At the driven end of a syringe pump's screw drive, a block on the 1.2 mm sheet deck must hold two 6 mm guide rods, 27 mm above the deck and 48.5 mm either side of the screw, which enter it by 12 mm, and a flanged bearing of 16 mm outside diameter, with metal shields, for the screw, 12.5 mm up. Measured outward from the block's inner face, a pulley 28 mm across fills 8.5 to 24.5 mm, its belt drops through a 19 × 41 mm deck opening centred at 16.5 mm, the deck has 4.5 mm holes at 13 and 25 mm, 36 mm either side of the screw, and the housing ends at 35 mm. Each rod may bring 5.3 N·m of bending but the screw brings no thrust, spilt liquid and 70% ethanol must not pass the deck's openings, and 1,000 are needed a year.

One part has to align the bearing with both rods, house the pulley and seal the deck. I mill it from 6061 aluminium and anodise it black. Bearing seat and rod seats are cut from the same face, so one set-up keeps them parallel.

The length is 33 mm: a 19 mm well gives the pulley 1.5 mm at each end, between 7 mm walls. Cut from below, the well keeps a 7.5 mm roof, so nothing drips onto the belt from above. Its 5.5 mm corner radii let a 10 mm cutter reach the bottom.

The width of 114 mm leaves 5.5 mm of metal outside each rod. The rods sit in reamed holes, locked by M4 set screws from below.

Four tapped M4 holes take screws from under the deck, so the top stays closed. A groove round the well and a seat round each screw hole are 1.2 mm deep, which squeezes a 1.5 mm O-ring by 20%.

The bearing's bore leads into the well, and metal shields don't stop splashed liquid, which would then drip through the deck opening. So I ask the screw drive's designer for a flanged bearing of the same 8 × 16 × 5 mm size with rubber seals on both sides, and for grease on the screw's journal, which slides in the bearing with 0.02 mm of play. The deck opening is safe from splashes only with both; the bearing's seat in the block is the same.

The model, in CadQuery:

```python
"""End block."""

from math import radians, tan
import cadquery as cq

BLOCK_W, BLOCK_H, BEVEL, BREAK = 114, 36, 2.5, 0.6
END_L = 33
ROD_D = 6
ROD_Y = 48.5
ROD_Z = 27
RODS = [(-ROD_Y, ROD_Z), (ROD_Y, ROD_Z)]
ROD_IN_END = 12
SEAT_EXTRA = (1, 2)
SCREW_Z = 12.5
BEARING_D = 16
BEARING_SEAT = BEARING_D - 0.01  # M7
WELL_X, WELL, WELL_DEPTH = -END_L / 2, (19, 41, 5.5), 28.5  # room for the pulley
GLAND_H = 1.2
GLAND_W = 2
WELL_GLAND = (24, 46, 8)
SEAL_SEAT = 9.5
RAIL_Y = 36
END_SCREWS = [(x, y) for x in (-13, -25) for y in (-RAIL_Y, RAIL_Y)]  # the first pair also holds the bracket of the belt's motor, under the deck
END_LOCKS, LOCK_SINK = [(-6, y) for y, _ in RODS], 14  # set screws from below
TAPPED = {3: (7, 9), 4: (10, 12.5), 6: (10, 13)}  # blind holes: depth of thread and of tap drill
TAP_DRILL, CLEAR = {2.5: 2.05, 3: 2.5, 4: 3.3, 6: 5}, {2.5: 2.9, 3: 3.4, 4: 4.5, 6: 6.6}


def rounded_block(length, width, r, height):
    """A block on the XY plane with rounded upright edges."""
    return cq.Workplane("XY").box(length, width, height, centered=(True, True, False)).edges("|Z").fillet(r)


def turned(profile):
    """A round body from its (radius, z) corners."""
    return cq.Workplane("XZ").polyline(profile).close().revolve(360, (0, 0), (0, 1))


def blind_hole(d, drill, depth, drilled):
    """A hole that is tapped or reamed to d, running up from z = 0 to the drill's point."""
    return turned([(0, 0), (0, drilled + drill / 2 / tan(radians(70))), (drill / 2, drilled), (drill / 2, depth), (d / 2, depth), (d / 2, 0)])


def tapped(d):
    return blind_hole(d, TAP_DRILL[d], *TAPPED[d])


def rod_seat(depth):
    return blind_hole(ROD_D, ROD_D - 0.2, *[depth + extra for extra in SEAT_EXTRA])


def sealed_hole():
    """The seat of an O-ring, with a tapped hole running up from it."""
    seat = cq.Workplane("XY").circle(SEAL_SEAT / 2).extrude(GLAND_H)
    return seat.union(tapped(4).translate((0, 0, GLAND_H)))


def block_section(low, top):
    half = BLOCK_W / 2
    return [(-half, low), (half, low), (half, top - BEVEL), (half - BEVEL, top), (BEVEL - half, top), (-half, top - BEVEL)]


block = (
    cq.Workplane("YZ")
    .polyline(block_section(0, BLOCK_H))
    .close()
    .extrude(-END_L)
    .faces(">X")
    .edges()
    .chamfer(BREAK)
)

block = block.cut(rounded_block(*WELL, WELL_DEPTH).translate((WELL_X, 0, 0)))

length, width, r = WELL_GLAND
gland = rounded_block(length + GLAND_W, width + GLAND_W, r + GLAND_W / 2, GLAND_H).cut(
    rounded_block(length - GLAND_W, width - GLAND_W, r - GLAND_W / 2, GLAND_H)
)
block = block.cut(gland.translate((WELL_X, 0, 0)))

block = block.cut(cq.Workplane("YZ", origin=(0, 0, SCREW_Z)).circle(BEARING_SEAT / 2).extrude(WELL_X))

seat = rod_seat(ROD_IN_END).rotate((0, 0, 0), (0, 1, 0), -90)
for y, z in RODS:
    block = block.cut(seat.translate((0, y, z)))

block = block.cut(cq.Workplane("XY").pushPoints(END_LOCKS).circle(2).extrude(ROD_Z))
block = block.cut(cq.Workplane("XY").pushPoints(END_LOCKS).circle(CLEAR[4] / 2).extrude(LOCK_SINK))

screw_hole = sealed_hole()
for x, y in END_SCREWS:
    block = block.cut(screw_hole.translate((x, y, 0)))

result = block
```
